- Keeps the plates of a vial rack apart and in line, so that a robot finds every hole.
- The stack, from below: floor, spacers, guide plate, spacers, guide plate. Each plate is 1.5 thick with 4.3 holes at (±100, ±80) from its middle.
- At each of these four places one M3 screw runs through the whole stack.
- The vials are 55 high with caps that begin 40 above the floor. The upper guide plate's top should lie 25 to 35 above the floor, to steady the glass and leave the cap to the gripper.
- Light load: the screw's clamping only. Spills and wiping.
- 1,600 a year.

An M3 screw alone would let the plates shift by more than a millimetre in 4.3 mm holes, and the vial holes would no longer line up. So the spacer itself centres the plates. Each end has a Ø4.2 spigot, which leaves 0.1 mm of play.

A spigot is 0.7 mm long. Two of them meet in the middle guide plate from above and below, and 1.4 mm still fits into 1.5 mm, so the shoulders clamp the plate and the spigots never touch.

The body is Ø8 and 13 mm long. Two spacers and two plates put the upper guide's top 29 mm above the floor, 11 mm below the caps. The 3.2 mm bore passes the screw and leaves 0.5 mm of wall in the spigots, which only locate.

A bar lathe turns it complete from 303, which cuts freely and stands the spills.

The part in CadQuery (millimetres):

```python
"""Long spacer."""

import cadquery as cq

SPIGOT = (4.2, 0.7)
SPACER_L = {28: 13, 15: 10.5, 8: 10.5}


def stepped_sleeve(d, bore, z0, z1, end):
    """A sleeve with a smaller end, given by diameter and length, beyond each face."""
    ends = (
        cq.Workplane("XY", origin=(0, 0, z0 - end[1]))
        .circle(end[0] / 2)
        .extrude(z1 - z0 + 2 * end[1])
    )
    return (
        cq.Workplane("XY", origin=(0, 0, z0))
        .circle(d / 2)
        .extrude(z1 - z0)
        .edges("%CIRCLE")
        .chamfer(0.3)
        .union(ends)
        .faces(">Z")
        .workplane(origin=(0, 0, 0))
        .hole(bore)
    )


def make_long_spacer():
    return stepped_sleeve(8, 3.2, 0, SPACER_L[28], SPIGOT)


result = make_long_spacer()
```
